We need the sheet for a servo motor's stator, a 90 mm stack that is also the motor's outer body. Sizes are from the shaft axis.

Inside turns an eight-pole rotor, 73 mm across, with 0.5 mm of air; it puts 1 T (fundamental) at the bore and reaches 3000 rpm, so 200 Hz. Twelve coils of 32 turns, wire 1.22 mm over the enamel, go one to a tooth, laid by a 2.4 mm needle from inside. Slot insulation takes 0.5 mm.

The end castings are 126 mm square with corners hollowed to 40.5 mm from the centre lines (R10 inside, R4 outside); the stack gets 0.2 mm of resin to come flush. Four M6 screws pass at (33, 56) and its quarter turns, two 4 mm pins at ±(-21.6, 57) from each end: solid ones in front, and at the rear slotted spring pins, which must grip the stack to earth it. The stack must hold together before winding.

We build 20,000 motors a year.

At 180 sheets a motor, 3.6 million a year, this is a progressive-die part, in M400-50A insulated on both faces. The sheet is 0.5 mm thick; at 1 mm the eddy losses at 200 Hz would be four times as high.

The teeth are 11 mm wide and parallel. Each gathers the flux of a 19.4 mm pitch, so it sees about 0.83 x 19.4 / 11 = 1.5 T. Behind the slots 8.65 mm of iron remains at the flat sides. The slot floors stand square to each tooth, which suits a coil wound in straight layers.

The slots open 3 mm to the bore, enough for the 2.4 mm needle. The bore is 74 mm.

Clearance holes of 6.6 mm take the screws. The pin holes are 4.1 mm: 0.1 mm over the solid pins, yet tight on the spring pins, which are at least 4.2 mm across before they go in. Four grooves, 0.6 mm deep, lie in the hollowed corners, each behind a tooth; weld seams in them hold the stack without standing proud, and carry the earth from the spring pins to every sheet, past the insulation.

CAD program (CadQuery, mm):

```python
"""Stator lamination."""

import math
import cadquery as cq

HALF = 63  # shaft height
NOTCH, NOTCH_R, EDGE_R = 40.5, 10, 4  # the hollowed corners
TIE_AT = (33, 56)
DOWEL_AT = (-21.6, 57)
CLEARANCE = {2.5: 2.7, 3: 3.4, 4: 4.5, 6: 6.6}
SHEET = 0.5
SLOTS, BORE, TOOTH_W = 12, 74, 11
SLOT_OPENING, TIP_R, NECK_R, SLOT_R, SLOT_CORNER = 3, 38.2, 40, 54.15, 0.75
TOOTH_ROOT = 52.8  # the floors of the slots stand square to each tooth
STACK_DOWEL_HOLE = 4.1
WELD_GROOVE_D, WELD_GROOVE_AT = 3, 62.1  # 0.6 deep in each hollowed corner, behind a tooth; the resin covers the seams
RESIN_T = 0.2  # the dip that sets the winding also seals the edges of the sheets
SHEET_OUTLINE = (HALF - RESIN_T, NOTCH - RESIN_T, EDGE_R - RESIN_T, NOTCH_R + RESIN_T)
HALF_PITCH = 180 / SLOTS


def slope(angle):
    return math.tan(math.radians(angle))


def polar(r, angle):
    return r * math.cos(math.radians(angle)), r * math.sin(math.radians(angle))


def pinwheel(x, y):
    """A place and its three repeats, a quarter turn apart."""
    return [(x, y), (-y, x), (-x, -y), (y, -x)]


TIES = pinwheel(*TIE_AT)
DOWELS = pinwheel(*DOWEL_AT)[::2]
WELDS = pinwheel(*polar(WELD_GROOVE_AT, 45))


def frame(half, notch, edge, notch_r):
    """The cross-shaped body of the sheet."""
    return (
        cq.Workplane("XY")
        .rect(2 * half, 2 * notch)
        .extrude(SHEET)
        .union(cq.Workplane("XY").rect(2 * notch, 2 * half).extrude(SHEET))
        .edges("|Z and (>X or <X or >Y or <Y)")
        .fillet(edge)
        .edges("|Z")
        .edges(cq.selectors.BoxSelector((-notch - 1, -notch - 1, -1), (notch + 1, notch + 1, SHEET + 1)))
        .fillet(notch_r)
    )


def flank(u):
    """Half the width of a slot at u along its middle."""
    return u * slope(HALF_PITCH) - TOOTH_W / 2 / math.cos(math.radians(HALF_PITCH))


def slot_floor():
    """The two corners (u, v) of half a slot's floor: at the root of the tooth, and beside the middle."""
    x, y, u = TOOTH_ROOT, TOOTH_W / 2, SLOT_R
    c, s = polar(1, HALF_PITCH)
    return [(x * c + y * s, x * s - y * c), (u, (x - u * c) / s)]


def both_sides(half):
    return [(u, -v) for u, v in half] + half[::-1]


def slot_points():
    return both_sides([(BORE / 2 - 1.5, SLOT_OPENING / 2), (TIP_R, SLOT_OPENING / 2), (NECK_R, flank(NECK_R)), *slot_floor()])


slot = (
    cq.Workplane("XY")
    .polyline(slot_points())
    .close()
    .extrude(SHEET)
    .edges("|Z")
    .filter(lambda e: e.Center().x > NECK_R + 5)
    .fillet(SLOT_CORNER)
    .edges("|Z")
    .filter(lambda e: abs(e.Center().x - NECK_R) < 0.01)
    .fillet(0.5)
)

lamination = (
    frame(*SHEET_OUTLINE)
    .faces(">Z")
    .workplane(origin=(0, 0, 0))
    .hole(BORE)
    .pushPoints(WELDS)
    .hole(WELD_GROOVE_D)
    .pushPoints(TIES)
    .hole(CLEARANCE[6])
    .pushPoints(DOWELS)
    .hole(STACK_DOWEL_HOLE)
)
for i in range(SLOTS):
    lamination = lamination.cut(slot.rotate((0, 0, 0), (0, 0, 1), i * 360 / SLOTS))

result = lamination
```
